The toothed slewing ring of a welding turntable runs in a shallow pan that keeps out slag and holds in grease. This job is the pan's upright wall. Heights are from the top of the pan's floor, angles from the line between ring axis and pinion axis.

The floor is 700 across, and the wall stands on its rim. The ring's teeth are 685 over the tips and stand at heights 21 to 61. The pinion, 110 over its teeth, has its axis 387.5 from the ring's and must reach in.

Three lids, 2 thick, rest on the wall with their undersides at 64. They have nine bent tabs, 16 wide, one every 40° from 20° on. The tabs hang outside at radius 350, with an inside bend radius of 2. Each takes an M4 x 6 screw 11 below the lid's underside. The lids come off for cleaning.

We build 60 a year.

At 60 a year a rolled strip is the cheap way to a wall this size. The blank is laser cut flat from S235 with its notches and holes, rolled to 700 outside, welded to the floor and painted.

It is 64 high, which puts the lids 3 above the teeth. The thickness of 4 does two things. It gives an M4 thread nearly six turns without a nut, and it leaves 3.5 between wall and tooth tips. An M4 x 6 screw through a 2 mm tab ends flush with the inside, clear of the teeth.

The strip stops 9° short of the pinion's line on each side. Its ends then stay almost 14 from the pinion's teeth.

Under each tab the top edge has a notch, 18 wide and 2 deep. Without it the inside of the tab's bend would ride on the wall's corner and hold the lid up.

The part in OpenSCAD (millimetres):

```openscad
// Pan wall. A rolled strip, open toward the pinion on +x; its notches take the bends of the lids' tabs.

$fn = 96;

PAN_D = 700;
PAN_H = 64;
PAN_T = 4;
PAN_GAP = 18;
PAN_LIDS = 3;
PAN_TABS = [20, 60, 100];
TAB_W = 16;
TAB_RELIEF = 2;
TAB_SCREW = 11;
eps = 0.1;

TAB_ANGLES = [for (k = [0 : PAN_LIDS - 1], angle = PAN_TABS) 360 * k / PAN_LIDS + angle];

// Part of a ring that stands on z = 0, from one angle onward.
module sector(outside, width, height, start, arc) {
    rotate([0, 0, start])
        rotate_extrude(angle = arc, $fn = 360)
            translate([outside / 2 - width, 0])
                square([width, height]);
}

difference() {
    sector(PAN_D, PAN_T, PAN_H, PAN_GAP / 2, 360 - PAN_GAP);

    for (angle = TAB_ANGLES)
        rotate([0, 0, angle]) {
            translate([PAN_D / 2, 0, PAN_H])
                cube([4 * PAN_T, TAB_W + TAB_RELIEF, 2 * TAB_RELIEF], center = true);
            translate([PAN_D / 2 + eps, 0, PAN_H - TAB_SCREW])
                rotate([0, -90, 0])
                    cylinder(d = 4, h = 2 * PAN_T + eps);  // M4
        }
}
```
